Solder wire must reach a soldering tip from the left, the right or the front, whichever the board leaves free, and this part swings the wire guide round the iron. It sits on a fixed aluminium collar, 32.9 mm across and 18 mm high, with a retaining plate below and a narrower body above. It carries a vertical rod of 4 mm diameter whose axis is 28 mm from the iron's; the rod's height is set with a key, but the swing must be set and locked by fingers alone. A hand may knock the guide with 10 N at 35 mm from the iron's axis. The place is warm and full of flux smoke, and users reset it often. Yearly need: 600.

A knock asks for 10 × 35 = 350 N mm, or 21 N of friction at the collar. A thumb screw turned with 0.15 N m presses with about 190 N, and at a friction of 0.15 its tip alone holds 28 N. I use two M4 thumb screws at right angles, which push the ring firmly against the far side of the collar.

Their threads are worked often, and the ring turns on aluminium, so it is brass C360, milled from 8 mm plate. The ring is 42 mm outside and 33 mm inside; its 4.5 mm wall gives the M4 about six turns.

An arm 10 mm wide reaches out to 38 mm. The rod's hole is 4.02 mm, and a 1.5 mm slit runs through it to the arm's end. An M3 screw at 34 mm, outside the rod, closes the jaws. The slit stops 3.75 mm short of the bore, so the ring stays whole and round. Radii of 3.5 mm join arm and ring.

CAD program (build123d, mm):

```python
"""Clamp ring. Turns on the holder's collar to bring the needle round the tip; its slit arm grips the rod."""

from build123d import *

UP = (0, 0, 1)
LEFT = (-1, 0, 0)
BACK = (0, 1, 0)
FRONT = (0, -1, 0)
PITCH = {2: 0.4, 2.5: 0.45, 3: 0.5, 4: 0.7, 5: 0.8, 6: 1, 8: 1.25}
TAP_DRILL = {2: 1.6, 2.5: 2.05, 3: 2.5, 4: 3.3, 5: 4.2, 6: 5, 8: 6.8}
CLEARANCE = {2: 2.4, 2.5: 2.9, 3: 3.4, 4: 4.5, 5: 5.5, 6: 6.6}
COUNTERBORE = {3: 6.2, 4: 7.6, 5: 9.5}
LEAD_IN = 0.5
COLLAR_D = 33
RING_D = 42
RING_T = 8
RING_ARM = (38, 10)
ROD_X = 28
RING_PINCH_X = 34
RING_SLIT = 1.5
RING_SLIT_END = 21
ROD_GRIP = 4.02


def seat(point, out):
    """The place of a screw or hole: on the face at point, its Z pointing out of the face."""
    return Plane(point, z_dir=out).location


HANGING = (Align.CENTER, Align.CENTER, Align.MAX)
STANDING = (Align.CENTER, Align.CENTER, Align.MIN)


def hole(d, out, points, depth):
    with Locations(*[seat(p, out) for p in points]):
        Cylinder(d / 2, depth, align=HANGING, mode=Mode.SUBTRACT)


def blind(d, out, points, depth):
    """A drilled hole that ends in the drill's point."""
    hole(d, out, points, depth)
    with Locations(*[seat(p, out) * Pos(0, 0, -depth) * Rot(180, 0, 0) for p in points]):
        Cone(d / 2, 0, 0.3 * d, align=STANDING, mode=Mode.SUBTRACT)


def tapped(m, out, points, depth, through=False):
    """A blind hole has a pitch more thread for the tap's lead, and is drilled two pitches deeper still."""
    hole(m, out, points, depth if through else depth + PITCH[m])
    if not through:
        blind(TAP_DRILL[m], out, points, depth + 3 * PITCH[m])


def cleared(m, out, points, depth, sink=0):
    """A screw's clearance hole, with a counterbore of depth sink."""
    hole(CLEARANCE[m], out, points, depth)
    if sink:
        hole(COUNTERBORE[m], out, points, sink)


def lead_in(d, out, points, size=LEAD_IN):
    with Locations(*[seat(p, out) for p in points]):
        Cone(d / 2, d / 2 + size, size, align=HANGING, mode=Mode.SUBTRACT)


reach, wide = RING_ARM
mid, jaw = RING_T / 2, (wide - RING_SLIT) / 2
with BuildPart() as part:
    with BuildSketch() as ring:
        Circle(RING_D / 2)
        Rectangle(reach, wide, align=(Align.MIN, Align.CENTER))
        fillet([v for v in ring.vertices() if 0 < v.X < RING_D / 2 and abs(abs(v.Y) - wide / 2) < 0.01], 3.5)
        with Locations((ROD_X, 0)):
            Circle(ROD_GRIP / 2, mode=Mode.SUBTRACT)
        with Locations((reach, 0)):
            SlotCenterToCenter(2 * (reach - RING_SLIT_END), RING_SLIT, mode=Mode.SUBTRACT)
    extrude(amount=RING_T)
    hole(COLLAR_D, UP, [(0, 0, RING_T)], RING_T)
    lead_in(COLLAR_D, UP, [(0, 0, RING_T)])
    for out in (LEFT, FRONT):
        tapped(4, out, [Vector(out) * RING_D / 2 + (0, 0, mid)], 6, through=True)
    cleared(3, FRONT, [(RING_PINCH_X, -wide / 2, mid)], jaw)
    tapped(3, BACK, [(RING_PINCH_X, wide / 2, mid)], jaw, through=True)

result = part.part
```
